Please design the closing panel for the back of a toy robot's torso. Measure from the middle of the waist, y forward, z up.

The front shell is a U whose side walls, outer faces at x ±23, end at y −13.75. Each has three tabs, 3 wide and 0.25 thick, at z 6, 25.5 and 46; they run on rearward and are folded over your panel. The back of the robot is to lie at y −14.

A shoulder cap rests at z 50 and sends two tabs, 3 wide, down at x ±11.5, y −13.4. The floor at z 0 has slots 3.3 long at x ±9, in line with the back face, and a lip outside from y −14.2, up to z 2.4 and out to x ±13.8. The motor reaches back to y −13.2, up to z 33.5.

The owner grips the torso while winding against 74 N mm. The panel shows, and carries print. 16,000 a year.

A flat printed panel between a shell and a motor only 0.55 mm away has no room for ribs, so its edges must stiffen it. I use 0.25 mm DC01, coloured flat, then pierced and folded in a progressive die.

The panel is 46 wide. Both sides fold forward to y −11.25, outside the shell's walls, which covers their cut edges and keeps them from spreading under a grip. That makes it 46.9 over the folds. The folds start 0.9 above the waist. The top folds forward too, as a ledge 44 wide at z 50 for the cap to rest on.

The six side tabs and two cap tabs all arrive right at a bend. Their slots therefore run through the fold, since a slot that stopped short would leave a thin bridge in the bend. Two tabs at x ±9 go down through the floor. The lower edge stays plain, so it drops inside the floor's lip.

The part in CadQuery (millimetres):

```python
"""Torso back, drawn as assembled, with its two waist tabs folded under the floor. It goes to assembly with them straight, as closed = False draws them."""

from math import cos, radians, sin
import cadquery as cq

TIN = 0.25
BEND = 0.2  # inside radius of its folds
TAB_W, TAB_REACH = 3, 1.5
SLOT_SIDE, SLOT_END = 0.125, 0.15  # room round a tab in its slot
TORSO_W = 46
BACK_Y = -14
WAIST_Z = 56
TORSO_TOP_Z = 106
CAP_INSET = 0.45
LEDGE_W = 2.3
BACK_EDGE, BACK_EDGE_SHORT = 2.3, 0.9
SIDE_TAB_ZS = (62, 81.5, 102)
WAIST_TAB_X = 9
SIDE = TORSO_W / 2
CORNER = 0.5


def polar(r, angle, centre=(0, 0)):
    return centre[0] + r * cos(radians(angle)), centre[1] + r * sin(radians(angle))


def flange(root, out, width, straight, length):
    """A strip that runs straight out of the root, bends forward and goes on for length."""
    out, over = cq.Vector(*out), cq.Vector(0, 1, 0)
    centre = (BEND, straight)
    outer = BEND + TIN
    strip = cq.Workplane(cq.Plane(origin=root, xDir=over, normal=over.cross(out))).moveTo(0, 0)
    if straight:
        strip = strip.lineTo(0, straight)
    strip = (
        strip.threePointArc(polar(BEND, 135, centre), polar(BEND, 90, centre))
        .lineTo(BEND + length, straight + BEND)
        .lineTo(BEND + length, straight + outer)
        .lineTo(BEND, straight + outer)
        .threePointArc(polar(outer, 135, centre), (-TIN, straight))
    )
    if straight:
        strip = strip.lineTo(-TIN, 0)
    return (
        strip.close()
        .extrude(width / 2, both=True)
        .faces(">Y")
        .edges(cq.selectors.ParallelDirSelector(out))
        .fillet(CORNER)
    )


def tab(x, closed):
    """A waist tab that is folded under the floor, or still stands straight."""
    if closed:
        return flange((x, inner, 0), (0, 0, -1), TAB_W, TIN - BEND, TAB_REACH)
    length = TIN - BEND + radians(90) * (BEND + TIN / 2) + TAB_REACH
    return (
        cq.Workplane("XY", origin=(x, BACK_Y + TIN / 2, -length))
        .box(TAB_W, TIN, length, centered=(True, True, False))
        .edges("|Y and <Z")
        .fillet(CORNER)
    )


WALL_H = TORSO_TOP_Z - WAIST_Z
closed = True

top, inner = WALL_H - TIN - BEND, BACK_Y + TIN
back = cq.Workplane("XY", origin=(0, BACK_Y + TIN / 2, 0)).box(TORSO_W, TIN, top, centered=(True, True, False))
for s in (-1, 1):
    back = back.union(
        flange((s * SIDE, inner, (top + BACK_EDGE_SHORT) / 2), (s, 0, 0), top - BACK_EDGE_SHORT, 0, BACK_EDGE)
    )
back = back.union(flange((0, inner, top), (0, 0, 1), TORSO_W - 2, 0, LEDGE_W))
for s in (-1, 1):
    back = back.union(tab(s * WAIST_TAB_X, closed))

# Slots that run right through the folds beside them
slot_l = 1 + TIN + SLOT_SIDE
slot_w = TAB_W + 2 * SLOT_END
slot_deep = TIN + 2 * (BEND + 0.1)
side_x = SIDE - TIN - SLOT_SIDE + slot_l / 2
cap_y = BACK_Y + CAP_INSET + TIN + SLOT_SIDE - slot_l / 2
side_slots = (
    cq.Workplane("XZ", origin=(0, BACK_Y + TIN / 2, 0))
    .pushPoints([(s * side_x, z - WAIST_Z) for s in (-1, 1) for z in SIDE_TAB_ZS])
    .box(slot_l, slot_w, slot_deep)
)
cap_slots = (
    cq.Workplane("XY", origin=(0, 0, WALL_H - TIN / 2))
    .pushPoints([(s * SIDE / 2, cap_y) for s in (-1, 1)])
    .box(slot_w, slot_l, slot_deep)
)

result = back.cut(side_slots).cut(cap_slots)
```
